This part holds one low-profile PCIe card at the front of a rack server. Datum: the plane the card's bracket lies against, and the seat of the bracket's tab at the slot's right end.

- Bracket 79.2 × 18.42 mm, lying level behind the plane; its middle is 14.55 mm above a 1 mm steel shelf.
- Tab screw: M3, 5.08 mm in front of the plane, 9.21 mm below the bracket's middle.
- Ports lie 5 to 67 mm from the tab seat, within 12 mm of height about the bracket's middle.
- Lid underside: 26.6 mm above the shelf. Server front: 12 mm in front of the plane.
- The card comes down 7.6 mm to the right of its place and then moves left; nothing may stand in its way beyond the tab seat.
- Plugs are pushed in with up to 50 N, by hand.
- Some cooling air should pass beside the bracket.
- 3,000 a year.

The bracket sits 12 mm behind the server's front, so the frame is a shallow box, open forwards: a face with flanges 12 mm deep above, below and at the tab's end. It is stamped from 1.0 mm galvanised steel and then tumbled, since hands reach into it.

At 26.1 mm high it fills the space over the shelf and leaves 0.5 mm under the lid. The port window is 64 × 12.7 mm.

The end flange is the tab's seat. Its screw hole is drawn into a collar and tapped M3, which gives 2 mm of thread, or four turns, where the bare sheet would give two. Nothing stands beyond this flange, so the card can come down beside it and slide left.

Three rivets hold the lower flange to the shelf. Their holes are countersunk on the inside, so the heads lie flush under the plugs. Ten slots of 4.6 × 2.2 mm let air in along the bracket's lower edge.

CAD program (CadQuery, mm):

```python
"""Front slot frame, drawn upside down: +Z points down in the server, +Y to its front.

The origin lies on the bracket's plane and the tab's seat, at half the frame's height.
"""

import cadquery as cq

T = 1
RIVET_HOLE = 3.3
RIVET_HEAD = 4.7
COLLAR_H = 1
BLANK_W = 18.42
SHORT_BLANK = 79.2
FRAME_DEPTH = 13
BLANK_SCREW_Y = 5.08
FRONT_SLOT_Z = -1.5
FRONT_FRAME_H = 26.1
SHORT_RIVETS = (-68, -39, -10)

w = SHORT_BLANK - 1
h = FRONT_FRAME_H
depth = FRAME_DEPTH - T
screw = (BLANK_SCREW_Y, FRONT_SLOT_Z + BLANK_W / 2)

# Long channel, open towards +Y
channel = (
    cq.Workplane("XY", origin=(-w, 0, 0))
    .box(w - 3, depth, h, centered=(False, False, True))
    .edges("|X and <Y")
    .fillet(2 * T)
)
channel_inside = (
    cq.Workplane("XY", origin=(-w, T, 0))
    .box(w - 3, depth - T, h - 2 * T, centered=(False, False, True))
    .edges("|X and <Y")
    .fillet(T)
)

# Bent end tab
tab = (
    cq.Workplane("XY", origin=(-10, 0, 0))
    .box(10, depth, h - 5, centered=(False, False, True))
    .edges("|Z and >X and <Y")
    .fillet(2 * T)
)
tab_inside = (
    cq.Workplane("XY", origin=(-10, T, 0))
    .box(10 - T, depth - T, h - 5, centered=(False, False, True))
    .edges("|Z and >X and <Y")
    .fillet(T)
)

# The tab is widened to full height on the screw side
tab_side = cq.Workplane("XY", origin=(-T, 2 * T, 0)).box(
    T, depth - 2 * T, h / 2, centered=False
)

frame = channel.cut(channel_inside).union(tab.cut(tab_inside)).union(tab_side)

# Slot window and the row of vents
window = cq.Workplane("XZ").center(-36, FRONT_SLOT_Z).rect(64, 12.7).extrude(-T)
vents = (
    cq.Workplane("XZ")
    .center(-36, h / 2 - 4.9)
    .rarray(6.2, 1, 10, 1)
    .rect(4.6, 2.2)
    .extrude(-T)
)
frame = frame.cut(window).cut(vents)

# Extruded and tapped M3; the collar stands on the inner face
collar = (
    cq.Workplane("YZ", origin=(-T, 0, 0))
    .center(*screw)
    .circle((3 + T) / 2)
    .extrude(-COLLAR_H)
)
screw_hole = cq.Workplane("YZ").center(*screw).circle(3 / 2).extrude(-(T + COLLAR_H))
frame = frame.union(collar).cut(screw_hole)

# Rivet holes, countersunk on the inner face of the upper flange (the lower one in the server)
flange_inside = cq.Plane(origin=(0, 0, h / 2 - T), xDir=(1, 0, 0), normal=(0, 0, -1))
result = (
    frame.copyWorkplane(cq.Workplane(flange_inside))
    .pushPoints([(x, -7.5) for x in SHORT_RIVETS])
    .cskHole(RIVET_HOLE, RIVET_HEAD, 90, depth=T)
)
```
